Two conduits run along a channel in a robot's iron arm. I want a removable cover over it, against spatter and knocks. Volume is 1,000 a year, one per robot.

Datum: the arm's lower pivot axis, with x along the arm. The channel is 145 mm wide at its mouth and 72 deep. Its rim is flat, about 180 mm wide overall, and runs from x = 235 to 1,045. M5 threads, 12 mm deep, lie 81 mm either side of the middle at x = 265, 505, 745 and 985.

The conduits' clamps end 6 mm below the rim. The conduits enter and leave at the two ends, where the channel must stay open. The arm swings fast, so weight counts, and a fitter takes the cover off in place to reach the cables.

The rim is flat and the clamps stay below it, so a flat sheet is enough, with no folds and no forming tool. It is laser-cut from 3 mm 5052 aluminium and powder-coated. At 770 × 178 mm it weighs 1.1 kg; steel of the same thickness would weigh about 3.2.

It runs from x = 240 to 1,010. That covers all eight screws with 25 mm to spare at each end, and leaves the channel's ends free for the conduits. In width it stays 1 mm inside the rim on each side, so no edge overhangs to catch a hose. The corners are rounded by 10 mm.

Eight 5.5 mm holes take the M5 screws. The sheet spans only the channel's 145 mm between the two rows, and is held every 240 mm along them.

The part in build123d (millimetres):

```python
"""Link cover."""

import math
from collections import namedtuple
from build123d import *

FORE = (1, 0, 0)
LEFT = (0, 1, 0)
RIGHT = (0, -1, 0)
UP = (0, 0, 1)
LEAD_IN = 0.8
PITCH = {3: 0.5, 4: 0.7, 5: 0.8, 6: 1, 8: 1.25, 10: 1.5, 12: 1.75, 16: 2, 20: 2.5, 24: 3}
CLEAR = {3: 3.4, 4: 4.5, 5: 5.5, 6: 6.6, 8: 9, 10: 11, 12: 13.5, 16: 17.5, 24: 26}
CAP_HEAD = {3: (5.5, 2.5), 4: (7, 3), 5: (8.5, 4), 6: (10, 5), 8: (13, 6), 10: (16, 8), 12: (18, 10), 16: (24, 14)}  # ISO 4762 head and key
Holes = namedtuple("Holes", "name face spots d depth kind over pitch", defaults=("drill", 0, None))
Seat = namedtuple("Seat", "name face d height cored fit", defaults=(0, False))
PAD_CORNER = 25
Side = namedtuple("Side", "name face length height d")


def facing(origin, normal):
    """The plane at origin that looks along normal."""
    n = Vector(normal).normalized()
    x = Vector(LEFT if abs(n.X) > 0.9 else FORE)
    return Plane(origin, x_dir=x - n * x.dot(n), z_dir=n)


def shifted(plane, x=0, y=0, z=0, turn=0):
    return Plane(plane.location * Pos(x, y, z) * Rot(0, 0, turn))


def grid(xs, ys):
    return tuple((x, y) for x in xs for y in ys)


def outline(points, plane=Plane.XY):
    """A polygon; a third number rounds that corner."""
    with BuildSketch(plane) as sketch:
        with BuildLine():
            Polyline(*[p[:2] for p in points], close=True)
        make_face()
        for x, y, radius in (p for p in points if len(p) == 3):
            fillet(sketch.vertices().sort_by_distance((x, y, 0))[0], radius)
    return sketch.sketch


def oblong(length, width, corner, plane=Plane.XY):
    with BuildSketch(plane) as sketch:
        RectangleRounded(length, width, corner)
    return sketch.sketch


def stadium(length, width, plane):
    """length: between the centres of its ends."""
    with BuildSketch(plane) as sketch:
        SlotCenterToCenter(length, width)
    return sketch.sketch


def turned(profile, plane=Plane.XY, mode=Mode.ADD):
    """Revolves a profile of (r, z) about the plane's normal."""
    half = Plane(plane.origin, x_dir=plane.x_dir, z_dir=-plane.y_dir)
    return revolve(outline(profile, half), Axis(plane.origin, plane.z_dir), mode=mode)


def raised(sketch, way, height, draft=0, mode=Mode.ADD):
    """Extrudes a sketch along way; with draft it narrows as it rises."""
    face = sketch.face()
    return extrude(face if face.normal_at().dot(Vector(way)) > 0 else -face, height, taper=draft, mode=mode)


def hole_profile(holes):
    r, top, depth = holes.d / 2, holes.over, holes.depth
    point = math.tan(math.radians(20 if holes.d < 30 else 31))  # carbide drills have a point of 140 degrees, the large twist drills one of 118
    if holes.kind == "flat":
        return [(0, top), (r, top), (r, -depth), (0, -depth)]
    if holes.kind == "drill" or holes.kind == "jig ream" and holes.d < 30:
        return [(0, top), (r, top), (r, -depth), (0, -depth - r * point)]
    core, deep = pilot_hole(holes)
    if holes.kind == "jig ream":
        return [(0, top), (r, top), (r, -depth), (core / 2, -depth), (0, -depth - core / 2 * point)]
    return [(0, top), (r, top), (r, -depth), (core / 2, -depth), (core / 2, -deep), (0, -deep - core / 2 * point)]


def pilot_hole(holes):
    """Size and depth of the drill that goes before a tap or reamer."""
    if holes.kind in ("ream", "jig ream"):
        return round(holes.d - (0.2 if holes.d <= 13 else 0.5), 1), holes.depth + 1
    pitch = holes.pitch or PITCH[holes.d]
    return round(holes.d - pitch + 0.01, 1), holes.depth + 2 * pitch


def machine(*features):
    """Cuts holes, seats, sides and pads out of the part that is being built."""
    for f in features:
        if isinstance(f, Holes):
            tool = turned(hole_profile(f), mode=Mode.PRIVATE)
            with Locations(f.face), Locations(*f.spots):
                add(tool, mode=Mode.SUBTRACT)
        elif isinstance(f, Seat):
            r = f.d / 2
            mouth = [(r, f.height - LEAD_IN), (r + LEAD_IN, f.height)] if f.fit else [(r, f.height)]
            turned([(0, 0), (r, 0), *mouth, (0, f.height)], f.face, Mode.SUBTRACT)
        elif isinstance(f, Side):
            raised(stadium(f.length, f.d, Plane(f.face.offset(f.d / 2).origin, x_dir=f.face.x_dir, z_dir=f.face.y_dir)), f.face.y_dir, f.height, mode=Mode.SUBTRACT)
        else:
            raised(oblong(f.length, f.width, PAD_CORNER, f.face), f.face.z_dir, f.height, mode=Mode.SUBTRACT)


RIDGE_Y = -375
COVER_START, COVER_END, COVER_HALF = 240, 1010, 88
LINK_COVER_SCREWS = Holes("Cover screws", facing((0, RIDGE_Y, 0), RIGHT), grid(range(265, COVER_END, 240), [-81, 81]), 5, 12, "tap")


def screw_holes(face, spots, size, through, sunk=0):
    """Clearance holes, with counterbores if the heads are sunk."""
    return [*([Holes("Counterbores", face, spots, CAP_HEAD[size][0] + 1, sunk, "flat")] if sunk else []), Holes("Screw holes", face, spots, CLEAR[size], through + 1)]


SHEET = 3

with BuildPart() as cover:
    raised(oblong(COVER_END - COVER_START, 2 * COVER_HALF + 2, 10, shifted(Plane.XY, (COVER_START + COVER_END) / 2)), UP, SHEET)
    machine(*screw_holes(Plane.XY.offset(SHEET), LINK_COVER_SCREWS.spots, 5, SHEET))

result = cover.part
```
